A satellite's sandwich wall, 25.4 mm thick, is screwed to an aluminium frame round its edge. The wall's carbon faces hardly grow with heat; the frame does. Design the insert that lines each screw hole.

It is bonded into a 14.2 mm hole right through the wall. An M5 cap screw passes it into the frame behind; the head is 8.5 mm across and 5 high, and must not stand out of the wall, because a blanket lies on it. The farthest screws are 435 mm from the wall's middle. The wall is fitted at 20 °C and then sees -20 to +60 °C. At launch each screw passes about 300 N. We need 18 a year.

Growth decides the bore. The frame moves 435 mm x 23.6 millionths x 40 K = 0.41 mm at the farthest screw, either way from the fitting temperature. A usual 5.5 mm hole leaves an M5 screw 0.25 mm to each side, so the screw would push on the wall. A 6 mm bore leaves 0.5 mm.

The head needs the same freedom. Its counterbore is 9.5 mm wide, again 0.5 mm all round, and 5.5 mm deep, so the head ends half a millimetre under the surface.

Outside, the insert is a plain 14 mm cylinder as long as the wall is thick, which leaves 0.1 mm all round for the bond. It carries the screw's clamping force from face to frame, so the core isn't crushed. It is turned from 6061-T6 bar. The bore's edges are broken by only 0.1 mm, which keeps the narrow seat under the head.

The part in CadQuery (millimetres):

```python
"""Carbon edge insert."""

import cadquery as cq

WALL_T = 25.4
INSERT_D = 14
INSERT_SUNK = 5.5
CARBON_BORE = 6  # oversize, so that the aluminium frame can grow and shrink under the carbon wall


def make_carbon_edge_insert():
    return (
        cq.Workplane("XY")
        .circle(INSERT_D / 2)
        .extrude(WALL_T)
        .edges("%CIRCLE")
        .chamfer(0.3)
        .faces(">Z")
        .workplane()
        .cboreHole(CARBON_BORE, 9.5, INSERT_SUNK)
        # both ends of the narrow bore, then the mouth of the wide one
        .edges("%CIRCLE")
        .edges(cq.selectors.RadiusNthSelector(0))
        .chamfer(0.1)
        .faces(">Z")
        .edges(cq.selectors.RadiusNthSelector(0))
        .chamfer(0.1)
    )


result = make_carbon_edge_insert()
```
